- One of four posts that carry a 1 kg warning light over a robot's head, past a plastic roof that must bear no screw load.
- Datum: the upper face of the head's floor plate. An M5 screw comes up through it.
- The roof is 3 mm thick, from 130 to 133 mm above the datum, with a 10.5 mm hole on the post's axis. The roof rests on the posts.
- The light's metal foot lies on the roof at 133 mm. An M5 screw passes down through it and reaches 12 mm below that level.
- Worst load: someone shoves the light sideways with 125 N, shared by four posts.
- Dry inside, damp at the top.
- 400 a year.

The light has to be bolted down hard without crushing the roof, so the post steps through it. The 14 mm body ends at 130 mm, where its shoulder carries the roof. A 10 mm spigot continues through the hole to 133 mm and meets the light's foot, metal to metal.

A shove puts 31 N on each post. As a cantilever that is 31 N × 0.133 m = 4.1 N m, or 16 N/mm² at the foot even with the M5 thread's hole taken out. Aluminium 6061 is ample, and keeps weight off the top of a robot that can tip.

Turning from 14 mm bar gives spigot, shoulder and both ends in line. Each end has an M5 thread 14 mm deep, more than the upper screw's 12 mm. Small chamfers of 0.5 mm help the spigot into the roof, and anodising deals with the damp.

The part in FreeCAD (millimetres):

```python
"""Head post. The shell rests on its shoulder; the light bar's foot is screwed down on its spigot."""

import FreeCAD as App
import Part
from FreeCAD import Vector

WALL = 3
PITCH = {3: 0.5, 4: 0.7, 5: 0.8, 6: 1, 8: 1.25}
NECK_TOP = 965
HEAD_TOP = 1104
HEAD_PLATE = (330, 376, 3)
HEAD_POST_D = 14
HEAD_SPIGOT = (10, WALL)
HEAD_FLOOR = NECK_TOP + WALL + HEAD_PLATE[2]
HEAD_POST_L = HEAD_TOP - HEAD_FLOOR


def tapped_ends(shape, length, thread, deep):
    """A blind tapped hole in each end of a post."""
    for z, way in ((0, 1), (length, -1)):
        start, along = Vector(0, 0, z), Vector(0, 0, way)
        shape = shape.cut(Part.makeCylinder(thread / 2, deep, start, along))
        shape = shape.cut(Part.makeCylinder((thread - PITCH[thread]) / 2, deep + 3 * PITCH[thread], start, along))
    return shape


HEAD_POST_TAP = 14
d = HEAD_POST_D
length = HEAD_POST_L
thread = 5
deep = HEAD_POST_TAP
spigot = HEAD_SPIGOT

bar = Part.makeCylinder(d / 2, length - spigot[1])
bar = bar.fuse(Part.makeCylinder(spigot[0] / 2, length)).removeSplitter()
ends = [e for e in bar.Edges if e.CenterOfMass.z < 0.01 or e.CenterOfMass.z > length - 0.01]
bar = bar.makeChamfer(0.5, ends)
bar = tapped_ends(bar, length, thread, deep)

result = bar
Part.show(result)
```
